A spiral spring cover hides a turning hexagon shaft behind the sliding tailstock of a winder. Its small end needs something to sit on, centred on the shaft.

The tailstock's guard is 1 mm aluminium sheet with a 26 mm hole round the shaft. The shaft is 12 mm across flats, 13.9 mm across corners, and turns at 600 rpm. The cover's small end has a 20 mm bore, and it pushes toward the guard with 15 N.

With the tailstock right back, only 24 mm remain between the guard's outer face and the floor of the 39 mm cup that holds the cover's large end. The cover packs down to 20 mm.

Nothing may project more than 3 mm inside the guard, where a pulley turns. 60 a year, in a dry workshop.

The piece has three jobs along one axis: to centre itself in the guard, take the cover's push, and centre the cover. Three turned steps do that, all concentric from one chucking.

The first step is 25.9 mm in diameter and 1 mm long. It fills the guard's hole and ends level with the inside of the sheet. The rim is 34 mm, so it bears on 4 mm of sheet all round and stays smaller than the 39 mm cup. It is 2 mm thick, which leaves 22 mm for a cover that packs to 20. The 19.8 mm pilot enters the cover's 20 mm bore by 6 mm, enough to keep the first coil from slipping off.

A 16 mm bore clears the shaft's corners by 1 mm, so the shaft never rubs.

With 15 N on it, strength decides nothing. Aluminium 6061 turns fast, parts cleanly from bar and can be anodised black to match the guard.

The model, in CadQuery:

```python
"""Cover flange. Centres the small end of the spiral cover, which shuts the lay shaft in behind the tailstock."""

import cadquery as cq

RING_EDGE = 0.3
COVER_FLANGE = ([(25.9, 1), (34, 2), (19.8, 6)], [(16, 9)])

steps, bore = COVER_FLANGE
edge = RING_EDGE

part = cq.Workplane("XY")
for diameter, length in steps:
    part = part.circle(diameter / 2).extrude(length).faces(">Z").workplane()
part = part.hole(bore[0][0])

# the rim of the flange, then both ends, outside and in the bore
part = part.edges("%CIRCLE").edges(cq.selectors.RadiusNthSelector(-1)).chamfer(edge)
part = part.faces("<Z or >Z").edges().chamfer(edge)

result = part
```
